The user of our sheet metal brake stands on two foot rails in front of it, so that his weight holds it down while he lifts. This part ties those rails to the stand and lies on the floor.

Take the front face of the stand's post, 30 square, as datum; the part is welded there and runs forward.
- The foot rails meet it from the side at 80 and 220 from the datum, with their axes 12.5 above the floor. Their ends are hollowed to R12.5.
- An M8 bolt holds each rail, crossing this part level in a sleeve of 12 outside diameter.
- The front end must take a ribbed plastic plug, as water gets everywhere.

Up to 750 N reaches each side, shared by the two rails. The floor may be uneven. Two per machine, 800 a year.

The hollowed rail ends call for a round of 25, lying on the floor with its axis at 12.5. I take S235 tube, 25 × 2, sawn square at both ends. It welds to the post, and a stock plug closes the 21 bore in front.

On a flat floor the tube is only pressed down. If the ground gives way it becomes a cantilever: 375 N × (0.08 + 0.22) m = 112 N m at the post. Over 770 mm³ that is 146 MPa, below the 235 MPa yield.

The length is 240, which leaves 20 beyond the front bolt. Two level cross holes of 12.2, at 80 and 220, take the sleeves. They lie at mid-height, where bending stresses the tube least.

CAD program (FreeCAD, mm):

```python
"""Toe. z runs forward from the post's front face and y is up; the origin is on the tube's axis, 12.5 above the floor."""

import FreeCAD as App
import Part
from FreeCAD import Vector

round_d = 25
round_wall = 2
stand_sleeve_hole = 12.2
toe_length, toe_holes = 240, (80, 220)
RIGHT = Vector(1, 0, 0)


def ring(outside, inside, length):
    tube = Part.makeCylinder(outside / 2, length)
    bore = Part.makeCylinder(inside / 2, length + 2, Vector(0, 0, -1))
    return tube.cut(bore)


toe = ring(round_d, round_d - 2 * round_wall, toe_length)
for z in toe_holes:
    toe = toe.cut(
        Part.makeCylinder(stand_sleeve_hole / 2, 2 * round_d, Vector(-round_d, 0, z), RIGHT)
    )

result = toe
Part.show(result)
```
